Background: a thermocouple's tip delivers its current to a coil through this piece, which also forms part of a gas seal. Distances are from the face of the plastic insulator that carries it; "out" is towards the thermocouple.

- Tip: rounded, radius 1.5 to 3.5 mm, pressed in with 1,500 N. Its end must land 1 to 3 mm out.
- Earthed metal lips round it leave a 7.3 mm opening; stay 0.3 mm clear.
- Insulator: moulded round the inward part, to 2.5 mm in.
- O-ring, 2 x 1.5 mm, in a 4.5 mm bore, from 2.5 to 4 mm in; squeeze 10 to 30%.
- Earthed core: starts 6 mm in, with a 3.2 mm recess, 0.8 mm deep, on the axis.
- Coil wire: 0.6 mm copper, arriving on the axis from inside; its joint must be gas-tight and out of the tip's reach.
- Some milliohms count. Up to 150 °C. Need: 100,000 a year.

A head on a thin shank is a natural cold-headed shape, and brass C260 heads, conducts and solders well. Silver plating keeps the touching face from oxidising.

The head is 6.5 mm across, which leaves 0.4 mm to the lips, and 3.5 mm high. Its 90° cone, 5 mm at the mouth, centres any tip in the range: a 1.5 mm radius touches on a 2.1 mm circle, a 3.5 mm radius on a 4.95 mm one. Below the cone lies a well, 2 mm across and 1 mm deep. The smallest tip dips only 0.4 mm into it, so solder in the bottom stays out of reach.

The shank is 2.1 mm, giving the O-ring 20% squeeze, and 6 mm long. A 0.9 mm bore takes the wire through to the well, where the solder also closes the gas path. A 1.3 mm funnel at the tail guides the wire in.

A plain shank has nothing to key it in the insulator: it can slip out before the wire is soldered, or turn with the tip as that is tightened and twist the wire. So it has a straight knurl, 20 grooves 0.1 mm deep, from 0.5 to 2 mm in. The grooves are closed at both ends, so the plastic that fills them stops both movements. Further in, the shank is smooth, which leaves 0.5 mm between the knurl and the O-ring's place.

The model, in CadQuery:

```python
"""Contact. Z starts at the head's outer face, 3.5 mm out from the insulator's face, and points inward."""

import cadquery as cq

EDGE = 0.2
CONTACT_D, CONTACT_HEAD, SHANK_D, SHANK_L = 6.5, 3.5, 2.1, 6
HOLLOW_D, HOLLOW_DEPTH = 5, 1.5  # 90 degree seat for thermocouple tips of R1.5 to R3.5
WELL_D, WELL_DEPTH = 2, 1  # keeps the solder below the thermocouple's tip
SOLDER_D, FUNNEL_D = 0.9, 1.3  # takes the coil's live end
KNURL_START, KNURL_L, KNURL_DEPTH, KNURL_GROOVES = 0.5, 1.5, 0.1, 20  # from the insulator's face; keys the shank and ends short of the O-ring


def contact_outline():
    """Radius and height round the headed contact, from the floor of its solder well to its tail."""
    floor, end = HOLLOW_DEPTH + WELL_DEPTH, CONTACT_HEAD + SHANK_L
    return [(0, floor), (WELL_D / 2, floor), (WELL_D / 2, HOLLOW_DEPTH), (HOLLOW_D / 2, 0), (CONTACT_D / 2 - EDGE, 0), (CONTACT_D / 2, EDGE),
            (CONTACT_D / 2, CONTACT_HEAD), (SHANK_D / 2, CONTACT_HEAD), (SHANK_D / 2, end - 2 * EDGE), (SHANK_D / 2 - EDGE, end), (0, end)]


result = (
    cq.Workplane("XZ")
    .polyline(contact_outline())
    .close()
    .revolve(360, (0, 0, 0), (0, 1, 0))
    .faces(">Z")
    .workplane()
    .cskHole(SOLDER_D, FUNNEL_D, 90)
    .cut(  # knurl, of V-grooves closed at both ends
        cq.Workplane("XY", origin=(0, 0, CONTACT_HEAD + KNURL_START))
        .polarArray(SHANK_D / 2, 0, 360, KNURL_GROOVES)
        .polygon(4, 2 * KNURL_DEPTH)
        .extrude(KNURL_L)
    )
)
```
